- A loose steel ring lies round a low spigot and serves as a travelling end stop for a robot's turning column. This part keeps the ring from climbing off when it is struck.
- Datum: the ring's top face, z up; radii from the column's axis.
- The ring runs from radius 196.3 to 218 mm and is 20 mm thick. The spigot inside it has a radius of 196 mm and stands up to z = 8.
- Above it turns a reducer case, with a flat underside at z = 10 between radii 192 and 204. The two must not touch in normal running.
- A stop dog sweeps past just above the ring, from radius 207 mm outward.
- When the stop is struck at peak torque the ring tips and pushes up with about 2 kN at one place.
- Four per robot, evenly spaced: 1,200 a year.

All it takes is a block between ring and case. I saw it from 20 × 8 mm flat steel, 9 mm long, and weld it to the ring with its 9 mm upright. The beads go along its two 8 mm edges only: on the inner side, 1 mm from the spigot, a bead would foul it, and on the outer side it would grow toward the dog.

That leaves 1 mm under the reducer case: free in running, yet the ring can rise no more than that before the block bears. Set with its 8 mm across the radius, from 197 to 205 mm, it lies under the case's flat and its outer corners stay 1.8 mm inside the dog's path.

The 20 mm length along the ring gives about 140 mm² of contact, so 2 kN presses with 14 MPa. Nothing here needs machining, since 1 mm of gap absorbs the saw's tolerance.

CAD program (CadQuery, mm):

```python
"""Ring keeper. Stands on the trailing ring, 1 mm under the reducer's case.

x is the radius; the origin is the middle of its foot, 201 mm from the column's axis."""

import cadquery as cq

BASE_H = 225
TRAIL_Z = 199
TRAIL_T = 20

keeper = cq.Workplane("XY").rect(8, 20).extrude(BASE_H + 3 - TRAIL_Z - TRAIL_T)

result = keeper
```
